- Covers a floor robot's left wheel and holds its swinging arm down in the chassis. Millimetres; x left, y aft, z up from the floor under the robot's middle.
- Chassis: kerb top at z 21 round a bay x 95.6 to 141, y -29.5 to 92; screw bosses (2.6 screws) at (112, -35.5), (89.6, 84), (147, 45).
- Arm pivot: y -4, z 34; journals 10 across at the inner wall, 28.4 at the outer. The chassis carries their lower halves.
- Wheel: 68 across, centre (130, 54, 34) when up.
- Stops: up, the arm's case (x 100.5 to 119.3) tops out at z 56 over the axle, 29 N; down, a finger at y -28 to -17 rises to z 35.5.
- Spring: 6 across, from (101.75, -10.5, 61.5) to a hook at (101.75, 84, 71), 13 N.
- Drop switch: plunger at (130, -26.6), 3 below its base; 2.2 screw 11 inboard, through an ear whose underside is 5 above the base.
- Top shell at z 80.5; leads pass aft beneath it.
- 60,000 a year.

Everything here can face up or down, so one ABS moulding drawn vertically does the work of cover, bearing cap, stops and switch bracket. The walls are 2 mm, and the roof's underside at z 70 clears the tyre by 2 mm.

The bearing halves are arches of 5.15 and 14.4 mm radius whose legs spread by 1 degree. The housing drops over the journals, and the tool needs no slides.

At the front the roof steps down to z 35.5, where it meets the arm's finger and ends the drop. The switch stands on that step, with its plunger through a 3 mm hole.

The upper stop is a rib hanging from the main roof and bridged to the inner wall. At its tip 29 N on about 16 mm² averages 1.8 MPa. The spring's slot weakens the roof beside it, so two ribs run along the top past the stop. They also keep the leads in place.

CAD program (CadQuery, mm):

```python
"""Left wheel housing. It covers the wheel and forms the upper halves of the pivot's bearings."""

import math
import cadquery as cq

DRAFT = 0.6
WALL, THIN = 2.5, 2.0
BAND_Z = 18.5
FLANGE_Z = BAND_Z + WALL
CEILING_Z = 80.5
WHEEL_X = 130
WHEEL_Y = 54
WHEEL_D = 68
AXLE_Z = WHEEL_D / 2
WHEEL_STAGES = ((0.5, 10, 54), (0.6, 14, 46), (0.8, 14, 46))  # module, pinion, wheel: 58.3 to 1
ARM = sum(m * (a + b) / 2 for m, a, b in WHEEL_STAGES)
PIVOT_Y = WHEEL_Y - ARM
CASE_X = 100.5
CASE_RADII = (16, 22)
SLEEVE_D = 28.4
STUB_D = 10
FINGER = (24, 3)
BAY_X, BAY_Y, PORCH_Y, PORCH_Z, BAY_ROOF_Z = (95.6, 141), (-29.5, 92), -21.5, AXLE_Z + FINGER[1] / 2, 70
BAY_SCREWS = ((112, -35.5), (89.6, 84), (147, 45))
DROP_SWITCH = (130, -26.6)
DROP_SWITCH_EAR = 11
SPRING_X, SPRING_ANCHOR_Y, SPRING_D = CASE_X + 1.25, 80, 6
PILOT, CLEAR = {2.2: 1.8, 2.6: 2.1, 2.9: 2.35}, {2.2: 2.5, 2.6: 2.9, 2.9: 3.3}


def lean(height):
    """How far a drafted wall leans over that height."""
    return height * math.tan(math.radians(DRAFT))


def block(x0, x1, y0, y1, z0, z1):
    """A drafted block, full size at z0 and narrowing toward z1."""
    plane = cq.Plane(((x0 + x1) / 2, (y0 + y1) / 2, z0), (1, 0, 0), (0, 0, z1 - z0))
    return cq.Workplane(plane).rect(x1 - x0, y1 - y0).extrude(abs(z1 - z0), taper=DRAFT)


def rod(x, y, z0, z1, d):
    return cq.Workplane("XY", origin=(x, y, z0)).circle(d / 2).extrude(z1 - z0)


def pilot(x, y, z0, z1, screw):
    """A cored hole for a thread-forming screw, with its lead-in at z0."""
    way, d = math.copysign(1, z1 - z0), PILOT[screw]
    corners = [(0, z0), (d / 2 + 0.4, z0), (d / 2, z0 + way * 0.5), (d / 2 - lean(abs(z1 - z0)), z1), (0, z1)]
    return cq.Workplane("XZ", origin=(x, y, 0)).polyline(corners).close().revolve(360, (0, 0), (0, 1))


def arch(y, z, r, z0, x0, x1):
    """A half circle on legs that spread down to z0, drawn from x0 to x1."""
    spread = math.radians(1)
    dy, dz = r * math.cos(spread), r * math.sin(spread)
    foot = dy + (z + dz - z0) * math.tan(spread)
    return (
        cq.Workplane("YZ", origin=(x0, 0, 0))
        .moveTo(y + dy, z + dz)
        .threePointArc((y, z + r), (y - dy, z + dz))
        .lineTo(y - foot, z0)
        .lineTo(y + foot, z0)
        .close()
        .extrude(x1 - x0)
    )


def bay(top, grow=0, front=BAY_Y[0]):
    """The left wheel's bay, from the flange up to top."""
    x0, x1 = BAY_X[0] - grow, BAY_X[1] + grow
    y0, y1 = front - grow, BAY_Y[1] + grow
    small, large = 1.5 + grow, 8 + grow
    return (
        cq.Workplane("XY", origin=(0, 0, FLANGE_Z))
        .moveTo(x0 + small, y0)
        .lineTo(x1 - small, y0)
        .tangentArcPoint((x1, y0 + small), relative=False)
        .lineTo(x1, y1 - large)
        .tangentArcPoint((x1 - large, y1), relative=False)
        .lineTo(x0 + small, y1)
        .tangentArcPoint((x0, y1 - small), relative=False)
        .lineTo(x0, y0 + small)
        .tangentArcPoint((x0 + small, y0), relative=False)
        .close()
        .extrude(top - FLANGE_Z, taper=DRAFT)
    )


part = bay(PORCH_Z + THIN, THIN).union(bay(BAY_ROOF_Z + THIN, THIN, PORCH_Y))
for x, y in BAY_SCREWS:
    if y < BAY_Y[0]:
        middle, angle = (x, y + 4.5 / 2), 90
    else:
        middle, angle = (x + math.copysign(4.5 / 2, WHEEL_X - x), y), 0
    part = part.union(cq.Workplane("XY", origin=(*middle, FLANGE_Z)).slot2D(4.5 + 7, 7, angle).extrude(WALL))
part = part.cut(bay(PORCH_Z)).cut(bay(BAY_ROOF_Z, 0, PORCH_Y))

# The arm's upper stop bridges to the inner wall; two ribs stiffen the roof and hold the leads that run aft
stop_z = AXLE_Z + CASE_RADII[1] - lean(7)
for x0, x1, z in ((CASE_X + 7, CASE_X + 17, stop_z), (BAY_X[0] - 0.4, CASE_X + 9, stop_z + 0.5)):
    part = part.union(block(x0, x1, WHEEL_Y - 1, WHEEL_Y + 1, BAY_ROOF_Z + 1, z))
for x in (105.6, 117.6):
    part = part.union(block(x, x + 1.6, 14, 66, BAY_ROOF_Z + 1, CEILING_Z - 0.6))

x, y = DROP_SWITCH
part = part.union(
    cq.Workplane("XY", origin=(x - DROP_SWITCH_EAR, y, PORCH_Z + 1)).circle(4.8 / 2).extrude(THIN + 4, taper=DRAFT)
)
part = part.cut(arch(PIVOT_Y, AXLE_Z, STUB_D / 2 + 0.15, FLANGE_Z, BAY_X[0] - 4, BAY_X[0] + 1))
part = part.cut(arch(PIVOT_Y, AXLE_Z, SLEEVE_D / 2 + 0.2, FLANGE_Z, BAY_X[1] - 1, BAY_X[1] + 4))
part = part.cut(
    cq.Workplane("XY", origin=(0, 0, FLANGE_Z)).pushPoints(BAY_SCREWS).circle(CLEAR[2.6] / 2).extrude(WALL)
)
part = part.cut(rod(x, y, PORCH_Z, PORCH_Z + THIN, 3))
part = part.cut(pilot(x - DROP_SWITCH_EAR, y, PORCH_Z + THIN + 5, PORCH_Z + 1, 2.2))

# The spring goes in through a slot, and hooks into the hole behind it
slot_y = PIVOT_Y - 5
part = part.cut(
    cq.Workplane("XY", origin=(SPRING_X, slot_y, BAY_ROOF_Z))
    .box(SPRING_D + 1, SPRING_ANCHOR_Y - slot_y, THIN, centered=(True, False, False))
)
part = part.cut(rod(SPRING_X, SPRING_ANCHOR_Y + 4, BAY_ROOF_Z, BAY_ROOF_Z + THIN, 3))
notch = (SPRING_D + 0.9) / 2
part = part.cut(
    block(SPRING_X - notch, SPRING_X + notch, WHEEL_Y - 2, WHEEL_Y + 2, BAY_ROOF_Z + THIN, BAY_ROOF_Z - 6.7)
)

result = part
```
